This piece carries 265 A from a terminal bar into the front of a sealed vacuum tube.

Measure from the bar's front face. The bar is 16 mm thick, with a slit 19 mm bore whose edges are chamfered 0.4 mm. An M4 clamp screw crosses the bore's centre 8 mm behind the face and passes through your piece. Its direction must match flats at the tube's far end.

The tube's copper cup starts at 18 mm. Its floor is 1.2 mm thick with a 9 mm hole. On the floor's inner side sits a contact with a recess 6 mm wide and 1 mm deep. The joints to cup and contact are made at brazing heat, and the cup's must hold vacuum.

Closing pushes the piece forward with 170 N and a blow; opening pulls it back with 90 N, or up to 800 N if the contacts have welded. We need 15,000 a year.

Current, vacuum and a clamped joint all point to oxygen-free copper, which does not gas in the furnace. Every feature but one lies round the axis, so it is turned from rod.

The body is 18.96 mm, 0.04 mm under the bore, so the slit bar closes on it with little bending. A 23 mm shoulder, 2 mm thick, fills the space between bar and cup. It sets the tube's position and carries the closing push on about 100 mm², or 1.7 MPa.

Behind it an 8.8 mm neck passes the cup's floor and a 5.8 mm spigot, 0.9 mm long, centres the contact. Both have 0.2 mm of play and the spigot stops short of the recess's bottom, so the flat faces meet and braze.

The 4.5 mm cross hole leaves 198 mm², or 1.3 A/mm². Its screw backs up the clamp against pull. The hole is drilled after the tube is sealed, when the direction of the far flats is known.

The model, in CadQuery:

```python
"""Fixed stem. Its front end lies on z = 0, 0.5 mm behind the bar's front face, and z points into the tube."""

import cadquery as cq

EDGE = 0.3  # chamfer of turned ends
BAR_T = 16
BORE_D = 19
CLAMP_HOLE = 4.5
STEM_D, STEM_Y = BORE_D - 0.04, 0.5
SHOULDER_D, SHOULDER_L = 23, 2  # on the back of the bar: sets the pole's length and takes the closing blow
CROSS_D = CLAMP_HOLE  # drilled in the sealed tube, in line with the flats of the moving stem
BRAZE_GAP = 0.2  # on the diameter of a spigot, which clears its root radius, so that the shoulder seats and seals
NECK_D = 9  # hole in the chamber floor
RECESS_D = 6
SPIGOT_D, SPIGOT_L = RECESS_D - BRAZE_GAP, 0.9
CHAMBER_T = 1.2
CHAMBER_Y = BAR_T + SHOULDER_L
STEM_L = CHAMBER_Y - STEM_Y

stem = (
    cq.Workplane("XY")
    .circle(STEM_D / 2)
    .extrude(STEM_L)
    .faces("<Z")
    .edges()
    .chamfer(EDGE)
    .faces(">Z")
    .workplane()
    .circle(SHOULDER_D / 2)
    .extrude(-SHOULDER_L)
    .faces(">Z")
    .workplane()
    .circle((NECK_D - BRAZE_GAP) / 2)
    .extrude(CHAMBER_T)
    .faces(">Z")
    .workplane()
    .circle(SPIGOT_D / 2)
    .extrude(SPIGOT_L)
)
cross_hole = (
    cq.Workplane("XZ", origin=(0, 0, BAR_T / 2 - STEM_Y))
    .circle(CROSS_D / 2)
    .extrude(SHOULDER_D, both=True)
)

result = stem.cut(cross_hole)
```
